Under a servo's aluminium shell sit the motor's rear end and a circuit board. A cover must close this side, clamp the lead's grommet and support the board. Sizes in mm; z = 0 at the shell's lower face, up positive; x from mid-case.

- Shell: 40.5 × 20.5, walls 1.2; free inside its side walls at x = 0 to 14, and inside its −x end wall at y = ±(2.6 to 5.4)
- Motor: 17 across at x = −9.9, down to z = −2.7; tags and wires to z = −3.8
- Four screws, 2 mm, at (±17.6, ±8); heads 3.5 × 1.3, bearing at z = −4.0
- Grommet neck: soft, 5.4 × 2.4, through the +x end wall, directly below the shell
- Two foam pads, 8 × 3 × 3, at (7.5, ±6.5), to be squeezed 0.8 against the board at z = 3.1
- Lowest point allowed, heads included: z = −6
- 30,000 a year

The cover carries little beyond screw clamping, so a thin moulding in PA6-GF30 is enough: 1.2 mm walls and a 1.0 mm floor. The floor's inside lies at z = −4.0, which leaves 0.2 mm under the motor's tags.

The screw heads bear 1 mm above the floor's underside. I cut the four bottom corners back for them, so that they project only 0.3 mm. The screws pass through 2.3 mm holes in corner bosses.

Lips 0.8 mm thick rise 1 mm into the shell with 0.1 mm of play, and locate the cover before the screws go in.

For 0.8 mm of squeeze the foam must start at z = 0.9, nearly 5 mm above the floor. Three thin ribs under each pad reach that height without a thick block. The grommet's window is 5.2 × 2.2 mm, 0.2 mm smaller than its neck each way, so closing the case grips it. The window is open at the rim, so the grommet drops in sideways.

The model, in CadQuery:

```python
"""Bottom cover. Here z = 0 is where the screw heads stand; the shell's lower face, the brief's z = 0, is at SHELL_Z = 5.3."""

import math

import cadquery as cq

LENGTH = 40.5
WIDTH = 20.5
CORNER_R = 0.7
WALL = 1.2
DRAFT, INNER_R = 0.6, 0.4
LEAD_IN = 0.3
BOTTOM_Z = 0.3  # the servo stands on the heads of its case screws
SHELL_Z = BOTTOM_Z + 5.0
LIP_T = 0.8
LIP_H = 1.0
BOTTOM_LIPS = [(1, 13.5)], [(-1, 2.6, 5.4), (-1, -5.4, -2.6)]
LIP_PLAY = 0.1
CASE_SCREW_X, CASE_SCREW_Y = 17.6, 8.0
CASE_HEAD_H = 1.3
CASE_HOLE_D = 2.3
CORNER_BOSS_R = 1.9
BOTTOM_T, BOTTOM_EDGE_R = 1.0, 0.6
NOTCH_X, NOTCH_Y, NOTCH_R = 15.3, 5.3, 1.8
WINDOW_W = 5.2
WINDOW_H = 2.2
LEAD_D = 1.4
LEAD_Z = SHELL_Z - WINDOW_H / 2
BEND = 3  # a wire's least radius, in diameters
BOARD_Z = LEAD_Z + BEND * LEAD_D
FOAM_X = 7.5
FOAM_Y = 6.5
FOAM_W = 3
FOAM_T = 3
FOAM_SQUEEZE = 0.8
FOAM_Z, FOAM_RIB_PITCH = BOARD_Z + FOAM_SQUEEZE - FOAM_T, 3.2  # each stands on three ribs
CORNERS = [(sx * CASE_SCREW_X, sy * CASE_SCREW_Y) for sx in (1, -1) for sy in (1, -1)]


def level(z):
    return cq.Workplane("XY", origin=(0, 0, z))


def rounded_rects(length, width, radius, centres=((0, 0),)):
    return cq.Sketch().push(list(centres)).rect(length, width).reset().vertices().fillet(radius)


def case_outline(inset=0):
    return rounded_rects(LENGTH - 2 * inset, WIDTH - 2 * inset, CORNER_R)


def spread(height):
    """How far a drafted face moves outward over a height."""
    return height * math.tan(math.radians(DRAFT))


def corner_bosses(radius=CORNER_BOSS_R):
    """A boss round each case screw, joined to both walls."""
    centres = [(x + math.copysign(radius, x), y + math.copysign(radius, y)) for x, y in CORNERS]
    return rounded_rects(4 * radius, 4 * radius, radius, centres)


def lip_plan(inset, thick, sides, ends, grow=0):
    """Strips inside the case's outline, grown on every side."""
    strips = cq.Sketch()
    for x0, x1 in sides:
        x, y = (x0 + x1) / 2, (WIDTH - 2 * inset - thick) / 2
        strips = strips.push([(x, -y), (x, y)]).rect(x1 - x0 + 2 * grow, thick + 2 * grow).reset()
    for end, y0, y1 in ends:
        centre = (end * (LENGTH / 2 - inset - thick / 2), (y0 + y1) / 2)
        strips = strips.push([centre]).rect(thick + 2 * grow, y1 - y0 + 2 * grow).reset()
    return strips


def lips(inset, sides, ends, seam, tip, root):
    """Lips that locate the next layer, from the seam to their tips; the wall is thickened from the root to carry them."""
    ribs = (
        level(seam)
        .placeSketch(lip_plan(inset, LIP_T, sides, ends))
        .extrude(tip - seam)
        .faces(">Z")
        .edges()
        .filter(
            lambda e: min(LENGTH / 2 - abs(e.Center().x), WIDTH / 2 - abs(e.Center().y)) < inset + 0.01
        )
        .chamfer(LEAD_IN)
    )
    carriers = (
        level(root)
        .placeSketch(lip_plan(WALL / 2, inset + LIP_T - WALL / 2, sides, ends, spread(seam - root)))
        .extrude(seam - root, taper=DRAFT)
    )
    return ribs.union(carriers)


floor = BOTTOM_Z + BOTTOM_T
notch_centres = [(sx * (NOTCH_X + 4), sy * (NOTCH_Y + 4)) for sx in (1, -1) for sy in (1, -1)]
notches = (
    level(BOTTOM_Z)
    .placeSketch(rounded_rects(8, 8, NOTCH_R, notch_centres))
    .extrude(CASE_HEAD_H - BOTTOM_Z, taper=15)
)
pads = (
    level(floor)
    .placeSketch(rounded_rects(8 + 2 * BOTTOM_T, 8 + 2 * BOTTOM_T, NOTCH_R + BOTTOM_T, notch_centres))
    .extrude(CASE_HEAD_H + BOTTOM_T - floor)
)
bosses = level(floor).placeSketch(corner_bosses()).extrude(SHELL_Z - floor, taper=DRAFT)
room = (
    level(SHELL_Z)
    .placeSketch(case_outline(WALL))
    .extrude(floor - SHELL_Z, taper=DRAFT)
    .faces("<Z")
    .edges()
    .fillet(INNER_R)
    .cut(pads)
    .cut(bosses)
)

foam_rib_h = FOAM_Z - floor
foam_ribs = (
    cq.Workplane("XY", origin=(FOAM_X, 0, floor))
    .rarray(FOAM_RIB_PITCH, 2 * FOAM_Y, 3, 2)
    .rect(LIP_T + 2 * spread(foam_rib_h), FOAM_W + LIP_T + 2 * spread(foam_rib_h))
    .extrude(foam_rib_h, taper=DRAFT)
)
case_holes = (
    level(CASE_HEAD_H)
    .pushPoints(CORNERS)
    .circle(CASE_HOLE_D / 2)
    .extrude(SHELL_Z - CASE_HEAD_H)
)
grommet_notch = cq.Workplane("XY", origin=(LENGTH / 2, 0, LEAD_Z)).box(2 * WALL + 1, WINDOW_W, WINDOW_H)

cover = (
    level(SHELL_Z)
    .placeSketch(case_outline())
    .extrude(BOTTOM_Z - SHELL_Z, taper=1)
    .faces("<Z")
    .edges()
    .fillet(BOTTOM_EDGE_R)
    .cut(notches)
    .cut(room)
    .union(lips(WALL + LIP_PLAY, *BOTTOM_LIPS, SHELL_Z, SHELL_Z + LIP_H, floor))
    .union(foam_ribs)
    .cut(case_holes)
    .cut(grommet_notch)
)

result = cover
```
